The driven link of a gripper's finger is a pair of equal bars, one on each side of the finger. There are two fingers, so we need 2,000 bars a year.

Measured from its root, each bar meets three pins of 4 mm on one straight line:
- at 0 mm, a fixed pin, on which the bar turns in a dry flanged bush, 5.5 mm outside and 3.25 mm long under its flange;
- at 24 mm, the pin that pulls the link shut;
- at 55 mm, the finger's pin.

The outer two pins turn in the parts between the bars, not in the bars.

Loads on one bar reach 500 N at the root, nearly all along the bar, 370 N at the middle pin and 190 N at the finger. Of the last, up to 44 N acts across the bar. The space between neighbouring parts is 4.1 mm at its tightest. Another link's bar, 10 mm wide, runs parallel in the same plane, 12.2 mm away between centre lines at the closest.

A flat part needed 2,000 times a year suits laser cutting from 6061 plate. The faces are then milled and the holes reamed, since a laser edge is no bearing seat.

The bar is 4 mm thick, which leaves 0.1 mm in its space. At 10 mm wide with round ends it passes the neighbouring bar with 2.2 mm to spare and keeps 2.25 mm of metal round the bush.

Bending is greatest at the middle hole: 44 × 31 = 1,364 N mm on a section of 62 mm³ gives 22 MPa. The root's load along the bar adds 500 / (6 × 4) = 21 MPa. Strength is not the limit, so 6061 will do.

The root is bored to 5.5 mm for the bush, with a 0.5 mm lead-in on the side where it enters. At 500 N the bush carries 500 / (4 × 3.25) = 38 MPa. The other two holes are 4 mm, a close sliding fit on the pins, and are chamfered 0.3 mm.

The model, in FreeCAD:

```python
"""Outer bar."""

import FreeCAD as App
import Part
from FreeCAD import Vector

LEAD_IN = 0.3
LINK_L = 55
CRANK_L = 24
LINK_W = 10
BAR_T = 4
PIN_D = 4
BUSH_D = 5.5
BUSH_LEAD_IN = 0.5


def rims(part, d):
    """The circular edges of this diameter."""
    return [e for e in part.Edges
            if isinstance(e.Curve, Part.Circle) and abs(2 * e.Curve.Radius - d) < 1e-4]


def bar_outline(length):
    r = LINK_W / 2
    return Part.Face(Part.Wire([
        Part.LineSegment(Vector(0, -r, 0), Vector(length, -r, 0)).toShape(),
        Part.Arc(Vector(length, -r, 0), Vector(length + r, 0, 0), Vector(length, r, 0)).toShape(),
        Part.LineSegment(Vector(length, r, 0), Vector(0, r, 0)).toShape(),
        Part.Arc(Vector(0, r, 0), Vector(-r, 0, 0), Vector(0, -r, 0)).toShape(),
    ]))


def hole(x, d):
    return Part.makeCylinder(d / 2, BAR_T + 2, Vector(x, 0, -BAR_T / 2 - 1))


pins = [CRANK_L, LINK_L]

bar = bar_outline(LINK_L).translated(Vector(0, 0, -BAR_T / 2)).extrude(Vector(0, 0, BAR_T))
bar = bar.cut(hole(0, BUSH_D))
for x in pins:
    bar = bar.cut(hole(x, PIN_D))
bush_rim = max(rims(bar, BUSH_D), key=lambda e: e.CenterOfMass.z)
bar = bar.makeChamfer(BUSH_LEAD_IN, [bush_rim])
bar = bar.makeChamfer(LEAD_IN, rims(bar, PIN_D))

result = bar
Part.show(result)
```
